A cassette lift in a wafer scrubber lowers wafers onto short round belts, and this arm holds the two axles of one belt pair; 320 are needed a year. Measured from the tip axle, the second axle is 62 outward, and the arm rests on a level seat that runs from 36 to 62 and has M4 threads at 42 and 52; wafers ride 18.5 above the seat, the belts measure 18 over their pulleys, and the pulleys' inner faces stand 20.4 apart. Both 4 mm axles turn at 100 rpm in sintered bushes 7 x 20, some arms also hold an M8 optical sensor 13 from the tip axle that looks up at the wafer, and the tip with its pulleys must pass through a platform notch 38 wide, in a dry cleanroom.

Wafers at 18.5 and belts 9 above their axles put both axles 9.5 above the seat. The lower strands then clear the seat by 0.5.

The arm is a bar 75 x 20 x 16, milled from aluminium plate. The 20 width leaves 0.2 to the pulleys on each side and takes the full length of the bushes. The 16 height keeps its top 2.5 under the wafer. Both bush seats are reamed in one jig, since the axles must be parallel or the belts climb out of their grooves.

The two M4 cap screws sit in a recess 5 deep, so their 4 mm heads stay below the top face. Every arm has the sensor hole, so one piece serves both sides of a lift. The hole is tapped M8 x 1, though drawn plain at 8: the 2.5 under the wafer has no room for a nut, so the sensor screws into the arm and its lock nut sits below. Oil holes of 2.5 lead down to the bushes. There is also a through slot 7 wide in the recess.

Nickel plating keeps bare aluminium from shedding oxide beneath the wafers.

The part in CadQuery (millimetres):

```python
"""Belt arm. x counts from the middle of the lift, 28 inward of the tip axle; z = 0 is the seat."""

import cadquery as cq

CLEAR = {3: 3.4, 4: 4.5, 5: 5.5, 6: 6.6, 8: 9}
SENSOR_D = 8
ARM_X, ARM_W, ARM_H, AXLE_H, ARM_RECESS, ARM_SCREW_X, WAFER_SENSOR_X = (22, 97), 20, 16, 9.5, 5, (70, 80), 41
TIP_X = 28
SPOOL_X = 90
AXLE_BUSH_D = 7


def slot(start, end, width, z):
    """Slot along X between two end centres, over the height span z."""
    return (
        cq.Workplane("XY", origin=((start + end) / 2, 0, z[0]))
        .slot2D(end - start + width, width)
        .extrude(z[1] - z[0])
    )


arm = (
    cq.Workplane("XY", origin=(ARM_X[0], 0, 0))
    .box(ARM_X[1] - ARM_X[0], ARM_W, ARM_H, centered=(False, True, False))
    .edges("|Z")
    .fillet(2)
)

arm = arm.cut(slot(54, ARM_SCREW_X[1], 10, (ARM_H - ARM_RECESS, ARM_H)))
arm = arm.cut(slot(54, 61, 7, (0, ARM_H)))

screw_holes = (
    cq.Workplane("XY")
    .pushPoints([(x, 0) for x in ARM_SCREW_X])
    .circle(CLEAR[4] / 2)
    .extrude(ARM_H)
)
sensor_hole = cq.Workplane("XY").center(WAFER_SENSOR_X, 0).circle(SENSOR_D / 2).extrude(ARM_H)
axle_holes = (
    cq.Workplane("XZ")
    .pushPoints([(TIP_X, AXLE_H), (SPOOL_X, AXLE_H)])
    .circle(AXLE_BUSH_D / 2)
    .extrude(ARM_W / 2, both=True)
)
# oil holes
oil_holes = (
    cq.Workplane("XY", origin=(0, 0, AXLE_H))
    .pushPoints([(TIP_X, 0), (SPOOL_X, -4.5), (SPOOL_X, 4.5)])
    .circle(2.5 / 2)
    .extrude(ARM_H - AXLE_H)
)

result = arm.cut(screw_holes).cut(sensor_hole).cut(axle_holes).cut(oil_holes)
```
